A small toothed belt in a positioning drive needs a steady push of about 3 N from an idler on its back. The idler is a Ø10 × 4 mm bearing on an M3 screw; take its axis as datum, with y toward the belt and z = 0 at the face on which its 1.5 mm spacer stands. An M3 nut goes below. The holder is fixed to two Ø6.5 bosses at (-20, -2.5) and (-27, -2.5), whose tops are at z -0.4, with 2.9 mm tapping screws. Below z = 0 there are 8 mm of free height. The idler must follow the belt's stretch without play or wear. Each machine has two such drives, which makes 3,000 a year.

One bent strip can be spring, bracket and idler seat at once, with no pivot. I cut it by laser from 0.4 mm spring-hard 301 and bend it. The leaf stands on edge at y -9, clear of the bosses, and hangs to z -6.5, inside the 8 mm. A tab for the idler and a foot for the two screws are folded from its upper edge with 1.6 mm inside radius. Between them 13 mm of leaf, 3.9 mm high, is free to bend. At 3 N the moment at the foot is 3 × 16.5 = 50 N mm, and the stress 50 / (3.9 × 0.4² / 6) = about 480 MPa, modest for this temper. That load turns the tab by 5 to 6°, so the leaf drawn here straight, as fitted, must be set toward the belt by as much when free. The push also acts at z 3.5, 8 mm above the leaf's mid-height, and its 3 × 8 = 24 N mm twist the leaf by about 3°. That would lean the idler's top away from the belt and press its lower edge into it, so the tab must be folded to 87° from the leaf when free, not to the 90° drawn, and comes level under load. With the twist's shear of about 120 MPa the stress comes to about 530 MPa, still modest.

The model, in OpenSCAD:

```openscad
/* Tensioner. A leaf spring on edge, with a tab for its idler at the origin and a foot for two screws. */

$fn = 96;
eps = 0.01;

LEAF_T = 0.4;
LEAF_R = 1.6;
LEAF_OFFSET = 9;
LEAF_H = 6.5;
LEAF_HOLES = [-20, -27];
BELT_DIP = 2.5;

function arc(centre, radius, from, to, steps = $fn / 4) =
    [for (i = [0 : steps])
        let (angle = from + (to - from) * i / steps)
        centre + radius * [cos(angle), sin(angle)]];

// Section of a square bend in sheet: its outer corner, and where its two legs end.
module fold(corner, first, second, thickness, radius) {
    centre = corner + (radius + thickness) * [1, -1];
    polygon(concat(
        [[first, corner.y]],
        arc(centre, radius + thickness, 90, 180),
        [[corner.x, second], [corner.x + thickness, second]],
        arc(centre, radius, 180, 90),
        [[first, corner.y - thickness]]
    ));
}

// A folded bracket from start to end along x, its flat leg reaching 3.3 past y.
module bracket(start, end, y) {
    translate([start, 0, 0])
        rotate([90, 0, 90])
            linear_extrude(end - start)
                fold([-LEAF_OFFSET, 0], y + 3.3, -LEAF_H, LEAF_T, LEAF_R);
}

LEAF_SCREWS = [for (x = LEAF_HOLES) [x, -BELT_DIP]];

difference() {
    union() {
        // leaf
        translate([LEAF_HOLES[1] - 3.5, -LEAF_OFFSET, -LEAF_H])
            cube([7 - LEAF_HOLES[1], LEAF_T, LEAF_H - LEAF_R - LEAF_T - 0.6]);
        // tab
        bracket(-3.5, 3.5, 0);
        // foot
        bracket(LEAF_HOLES[1] - 3.5, LEAF_HOLES[0] + 3.5, -BELT_DIP);
    }
    for (p = concat([[0, 0]], LEAF_SCREWS))
        translate([p.x, p.y, -LEAF_T - eps])
            cylinder(d = 3.1, h = LEAF_T + 2 * eps);
}
```
